Behind the 1.5 mm steel front sheet of a kiosk door runs a band that gives the door its depth. The part wanted is the band's left half, 200 a year, from the door's centreline at the top round to the centreline at the bottom, where it meets the right half. The sheet is 940 × 1,810 mm with corners of 130. The cabinet's frame begins 58 mm behind the sheet's front face, and 3 mm must stay free before it. Four hinges sit on the left edge, ±228 and ±684 mm from mid-height. Each has two M5 screws, 18 mm above and below its middle and 39 mm behind the front face, which enter a tapped bar inside the band. The door weighs about 40 kg, centred 470 mm from the hinges. The shop's sheets are 3 m long.

The band has to follow two rounded corners and be welded to steel, so I make it from a strip of 1.5 mm mild steel: laser-cut flat with its holes, then rolled at the corners. Half the outline unrolls to 2 × (340 + 203) + 1,550 = 2,636 mm, which a 3 m sheet allows in one length without a joint on the hinge side.

The strip is 53.5 mm wide. It starts behind the front sheet and ends 55 mm from the door's face, which keeps the 3 mm gap. Its outside is flush with the sheet's outline, so the welded corner can be ground to one surface.

If only the outer hinges carry, the door pulls at the top one with 40 × 9.81 × 470 / 1,368 = 135 N. The tapped bar takes that, so the thin strip needs only eight clearance holes of 5.5 mm. Hands meet the rear edge whenever the door is open, and there it is broken by 0.3 mm.

The model, in CadQuery:

```python
"""Left door rim."""

import cadquery as cq

CLEAR = {3: 3.4, 4: 4.5, 5: 5.5, 6: 6.6, 8: 9}  # clearance holes, by thread
SKIN = 1.5
EDGE = 0.3  # the break on the skins' cut edges
WIDTH = 940
SILL = 90
TOP = 1900
CORNER = 130
HALF, HEIGHT, MID = WIDTH / 2, TOP - SILL, (TOP + SILL) / 2
DOOR_DEPTH, DOOR_GAP = 55, 3
HINGE_PITCH = 456
HINGE_HOLE = (17.5, 18)
HINGE_Y = DOOR_DEPTH + DOOR_GAP / 2
HINGE_ZS = [MID + (k - 1.5) * HINGE_PITCH for k in range(4)]
HINGE_HOLE_ZS = [z + s * HINGE_HOLE[1] for z in HINGE_ZS for s in (-1, 1)]


def half_panel(inset):
    """The left half of the panel with its rounded corners, drawn in by inset all round."""
    return (
        cq.Workplane("XY", origin=(inset - HALF, SKIN, 0))
        .box(HALF - inset, DOOR_DEPTH - SKIN, HEIGHT - 2 * inset, centered=(False, False, True))
        .edges("|Y and <X")
        .fillet(CORNER - inset)
    )


hinge_holes = (
    cq.Workplane("YZ", origin=(-HALF, 0, 0))
    .pushPoints([(HINGE_Y - HINGE_HOLE[0], z - MID) for z in HINGE_HOLE_ZS])
    .circle(CLEAR[5] / 2)
    .extrude(SKIN)
)

piece = half_panel(0).cut(half_panel(SKIN)).cut(hinge_holes)

# the short edges across the sheet stay square
result = (
    piece.faces(">Y")
    .edges()
    .filter(lambda e: e.Length() > SKIN + 0.1)
    .chamfer(EDGE)
)
```
